Behind the slotted lever of our pliers we need an anchor for the pivot pin that slides along with it and also backs up a button spring. All heights are from the lap plane, rearward.

The slot is 8.4 mm wide and the lever's back face is at 6.75; leave 0.14 mm of float there. The pin has a 6.4 mm journal ending in a shoulder at 0.4, then a 4.48 mm tail whose hollow end is flared out to 6.2 mm at 5.8. A punch must reach it from behind.

A locking ring of 9.4 mm bore surrounds the pin, its ribs reaching 1.0. The lock's two legs run through the slot 10 mm apart. The spring is 6.5 mm in diameter and bears at 5.8. The button's lip leaves a 17.2 mm opening, and its floor comes forward to 9.65.

An empty squeeze pulls with about 0.9 kN and presses sideways on the slot's wall, sharing up to 4 kN with the legs. Quantity: 100,000 a year.

Three jobs meet here: holding the pin, bridging the slot and guiding the slide. One piece does them all.

A flange 2.4 mm thick lies behind the lever. It is a 16.6 mm disc, to pass the button's lip, cut to 9.8 mm along the slot to run between the legs. It overlaps the steel by up to 4 mm on each side. Its back ends at 9.29, which leaves 0.36 mm to the pressed button.

A key, 9.8 by 8.2 mm, fills the slot and takes the side load. It stops at 1.4, short of the lock's ribs. From there a 7.6 mm collar rises inside the ring to meet the pin's shoulder at 0.4.

A 6.8 mm well from behind takes the spring and lets the punch in. At its floor the 4.5 mm hole is countersunk to 6.2 mm for the flare.

It pulls straight from a mould, so I metal injection mould it in 42CrMo4, ream the hole and harden it to 34 HRC.

CAD program (CadQuery, mm):

```python
"""Spring seat. The pin is riveted into it, at the floor of a well for the spring.

z = 0 is the lap plane and +z points to the front, so the brief's rearward heights are negative here. x runs along the slot.
"""

import cadquery as cq

HALF_THICK = 6.75  # 13.5 over the joint
SLOT_WIDTH = 8.4
PLAY = 0.2
END_PLAY = 0.03
FLOAT = 0.2  # the end plays of head, lap and flange together, fixed by the pin's ground shoulder
SHOULDER_Z, COLLAR_D = -0.4, 7.6  # the pin's shoulder bears on a collar of the seat
TAIL_BORE = 4.5
TAIL_ROUND = 0.3
FLARE_D = 6.2
LEG_IN = 5
MOULD_DRAFT = 0.5
SEAT_TOP, FLANGE_D, FLANGE_THICK = -1.4, 16.6, 2.4
SPRING_BORE = 6.8
SPRING_TOP = -5.8
FLANGE_Z = -HALF_THICK - FLOAT + 2 * END_PLAY
KEY_WIDTH, SEAT_LONG = SLOT_WIDTH - PLAY, 2 * LEG_IN - PLAY


def seat_outside():
    """A flange that bridges the slot, a key that runs in it between the lock's legs, and a collar inside the locking ring."""
    flange_plane = cq.Workplane("XY", origin=(0, 0, FLANGE_Z))
    flange = (
        flange_plane.circle(FLANGE_D / 2)
        .extrude(-FLANGE_THICK)
        .intersect(flange_plane.rect(SEAT_LONG, 2 * FLANGE_D).extrude(-FLANGE_THICK))
    )
    key = flange_plane.rect(SEAT_LONG, KEY_WIDTH).extrude(SEAT_TOP - FLANGE_Z, taper=MOULD_DRAFT)
    collar = (
        cq.Workplane("XY", origin=(0, 0, SEAT_TOP))
        .circle(COLLAR_D / 2)
        .extrude(SHOULDER_Z - SEAT_TOP, taper=MOULD_DRAFT)
    )
    return flange.union(key).union(collar)


hole = TAIL_BORE
mouth = TAIL_ROUND
well_depth = SPRING_TOP - FLANGE_Z + FLANGE_THICK

result = (
    seat_outside()
    .faces("<Z")
    .workplane(origin=(0, 0, 0))
    .cboreHole(hole, SPRING_BORE, well_depth)
    .faces("<Z")
    .workplane(offset=-well_depth, origin=(0, 0, 0))
    .cskHole(hole, FLARE_D, 90)
    .faces(">Z")
    .edges(cq.selectors.RadiusNthSelector(0))
    .chamfer(mouth)
)
```
